This lens covers and spreads the light of a racing quadcopter's right headlight, where a column of three coloured lamps shines through a window in a 1.4 mm moulded nose wall. Measured from the craft's centre plane and up from the ground, the window's corners are at 12.9 and 16.4 mm out at 11.4 mm height, and at 15.2 and 17.3 mm out at 31.6 mm height; it is cut straight along the flight direction, while the flat face round it leans forward 15 degrees at the top and falls back 13 degrees toward the outside. That face is free from 7 to 37.5 mm height, between 10.8 and 18.5 mm out at its foot, 19.6 mm at mid-height, and 13.8 and 18.2 mm at its top; the lens works outdoors in grass and dust, and 3,000 are needed a year.

Marshals must see an even colour, not three dots, so I mould the lens in milky PC, which also stands knocks. A six-sided plate 1.2 mm thick lies on the nose's flat face and overlaps the window by about 0.9 mm at its narrowest, which gives a land for adhesive. Its edges slope inward by 0.3 mm per millimetre, so they release from the mould and give grass less to catch.

A spigot 0.9 mm deep on the back locates the plate while the adhesive sets. It stands square to the leaning face, but the window runs straight ahead. Over 0.9 mm that shifts the spigot by about 0.24 mm in height and 0.21 mm sideways. I therefore leave about 0.7 mm at its ends and 0.3 mm at its sides. It stops short of the wall's inner face, clear of the lamps.

The model, in CadQuery:

```python
"""Right headlight lens, in the axes of the flat front of the nose's right cheek.

z = 0 lies on that face and +z points out of it; +y runs up the face, and -x away from the craft's centre plane.
The origin is the cheek's inner chin, 10.4 mm out from the centre plane and 7.2 mm above the ground.
"""

import math
import cadquery as cq

DRAFT = math.tan(math.radians(1))
FACET = [(10.4, -81.6, 7.2), (18, -79.8, 7.2), (14.6, -89, 38.8)]  # inner chin, outer chin and tip of a cheek
LENS = [(11.2, 8.3), (18, 8.3), (19.2, 16), (19.1, 26), (17.7, 36.4), (14.9, 36.4)]
LENS_WINDOW, LENS_T = [(12.9, 11.4), (16.4, 11.4), (17.3, 31.6), (15.2, 31.6)], 1.2


def inset(points, d):
    """The polygon with every side moved inward by d."""
    area = sum(a[0] * b[1] - b[0] * a[1] for a, b in zip(points, points[1:] + points[:1]))
    out = []
    for before, here, after in zip(points[-1:] + points, points, points[1:] + points[:1]):
        m, n = [cq.Vector(p[1] - q[1], q[0] - p[0]).normalized() for p, q in ((before, here), (here, after))]
        corner = cq.Vector(*here) + (m + n) * (math.copysign(1, area) * d / (1 + m.dot(n)))
        out.append((corner.x, corner.y))
    return out


def prism(points, height, draft=0.0):
    """A polygon drawn along Z from z = 0; it narrows towards its end by the draft."""
    return (
        cq.Workplane("XY")
        .polyline(points).close()
        .workplane(offset=height)
        .polyline(inset(points, draft * abs(height))).close()
        .loft(ruled=True)
    )


def facet_plane():
    """The front of the left cheek, with its normal outward."""
    chin, corner, tip = [cq.Vector(*p) for p in FACET]
    return cq.Plane(origin=chin, xDir=corner - chin, normal=(corner - chin).cross(tip - chin))


def on_facet(points):
    """Points seen from the front, as (x, z), in the facet's own coordinates."""
    plane = facet_plane()
    found = []
    for x, z in points:
        y = (plane.origin - cq.Vector(x, 0, z)).dot(plane.zDir) / plane.zDir.y
        p = plane.toLocalCoords(cq.Vector(x, y, z))
        found.append((p.x, p.y))
    return found


def make_left_headlight_lens():
    lens = prism(on_facet(LENS), LENS_T, 0.3)
    spigot = inset(on_facet(LENS_WINDOW), 0.3)
    return lens.union(prism([(x, y + math.copysign(0.4, 15 - y)) for x, y in spigot], -0.9, 2 * DRAFT))


result = make_left_headlight_lens().mirror("YZ")
```
